This block sits on the turning hub of a robot's swing axis and carries the beam's saddle. It also lets the cables out sideways and holds the finger that ends the swing. Datum: swing axis, x to the rear.
- Hub below: 104 mm across, bore 44, six M6 threads on an 88 mm circle from 0°, and 6 mm dowels at 30° and 210° standing 8 mm up.
- Saddle above: M6 screws at x = -54 and 78, y = ±56; it locates on 6 mm dowels at (-54, -32) and (78, 32).
- Seven lines, two of 7 mm, four of 6 and one of 4, come up the bore and leave toward +y.
- The finger is 12 mm thick, starts at x = 55 and must draw out to the rear. One M6 screw at x = 83 holds it, from below through the finger into the saddle. In a crash it is pushed sideways with 7 to 10.5 kN, 19 mm below the block.
- A 6 mm setting pin passes at (55, 55).
- Swing torque: 304 N m peak.
- Quantity: 300 a year.

Cables set the height. Two layers of lines, with the thin earth wire below them, reach 22 mm, so the block is 24 mm high. Three lanes at 9 mm pitch need 25 mm of width, and the slot from bore to side is 29.

The outline, 156 × 132 mm, holds the saddle's screws outside the hub's bolt circle. The hub screws are sunk 9 mm, clear of the saddle.

The finger's slot is 12.4 mm wide and runs from x = 51 out through the rear face at full depth, so the finger slides out without lifting anything. Its inner corners have a 4.5 mm radius. The crash load presses on the slot's walls with an estimated 155 MPa, under the 276 MPa at which 6061-T6 yields; that is to be tested.

I mill it from plate in two set-ups. The finger's slot is cut together with the hub's dowel hole and dowel slot, so the stop stays true to the hub.

The part in CadQuery (millimetres):

```python
"""Hub block."""

import cadquery as cq

SIDES = (-1, 1)
PITCH = {3: 0.5, 4: 0.7, 5: 0.8, 6: 1, 8: 1.25, 10: 1.5}
CORE = {3: 2.5, 4: 3.3, 5: 4.2, 6: 5, 8: 6.8, 10: 8.5}  # tap drill
CLEAR = {3: 3.4, 4: 4.5, 5: 5.5, 6: 6.6, 8: 9, 10: 11}
RECESS = {3: 6, 4: 8, 5: 9.5, 6: 11, 8: 14.5}  # counterbore across
DEEP_SINK = {"case": 16, "hub": 9, "drive": 56, "idler": 8, "buffer": 14}  # deeper counterbores, for stock screw lengths
DOWEL, DOWEL_L = 6, 16  # ISO 2338
TIGHT = 0.02  # holes that keep a dowel are so much smaller
SLOT_ROOM, SLOT_PLAY = 2, 0.02  # the second dowel of a pair stands in a slot that is so much longer and wider
FINGER_T = 12
FINGER_PLAY = 0.4
FINGER_SEAT = (51, 4.5)
SWING_ZERO = (55, 55)  # a 6 mm pin through saddle and hub block into the column's cap sets the swing's zero
HUB_BORE = 44
HUB_PCD = 88
BLOCK_X, BLOCK_H, SADDLE_W, CORNER = (-66, 90), 24, 132, 6
BLOCK_SLOT = 29  # cable way
BLOCK_SCREWS = [(x, side * 56) for x in (-54, 78) for side in SIDES]
BLOCK_DOWELS = [(-54, -32), (78, 32)]

# a hole for the first dowel, which locates, and a slot for the second, which points at the hole and only sets the direction
hub_dowel_hole = (
    cq.Workplane("XY")
    .polarArray(HUB_PCD / 2, 30, 360, 1)
    .circle(DOWEL / 2)
    .extrude(DOWEL_L / 2 + 2)
)
hub_dowel_slot = (
    cq.Workplane("XY")
    .polarArray(HUB_PCD / 2, 210, 360, 1)
    .slot2D(DOWEL + SLOT_ROOM, DOWEL + SLOT_PLAY)
    .extrude(DOWEL_L / 2 + 2)
)

finger_seat = (
    cq.Workplane("XY")
    .box(2 * (BLOCK_X[1] - FINGER_SEAT[0]), FINGER_T + FINGER_PLAY, BLOCK_H, centered=(True, True, False))
    .edges("|Z")
    .fillet(FINGER_SEAT[1])
    .translate((BLOCK_X[1], 0, 0))
)

block = (
    cq.Workplane("XY")
    .box(BLOCK_X[1] - BLOCK_X[0], SADDLE_W, BLOCK_H, centered=(False, True, False))
    .translate((BLOCK_X[0], 0, 0))
    .edges("|Z")
    .fillet(CORNER)
    .faces(">Z")
    .workplane(origin=(0, 0, BLOCK_H))
    .pushPoints([(0, 0)])
    .hole(HUB_BORE)
    .pushPoints([(0, SADDLE_W / 2)])
    .rect(BLOCK_SLOT, SADDLE_W)
    .cutThruAll()
    .polarArray(HUB_PCD / 2, 0, 360, 6)
    .cboreHole(CLEAR[6], RECESS[6], DEEP_SINK["hub"])
    .pushPoints([SWING_ZERO])
    .hole(DOWEL)
    .pushPoints(BLOCK_DOWELS)
    .hole(DOWEL - TIGHT, DOWEL_L / 2 + 2)
    # blind threads, drilled three pitches deeper
    .pushPoints(BLOCK_SCREWS)
    .hole(6, 13)
    .pushPoints(BLOCK_SCREWS)
    .hole(CORE[6], 13 + 3 * PITCH[6])
    .cut(hub_dowel_hole)
    .cut(hub_dowel_slot)
    .cut(finger_seat)
)

result = block
```
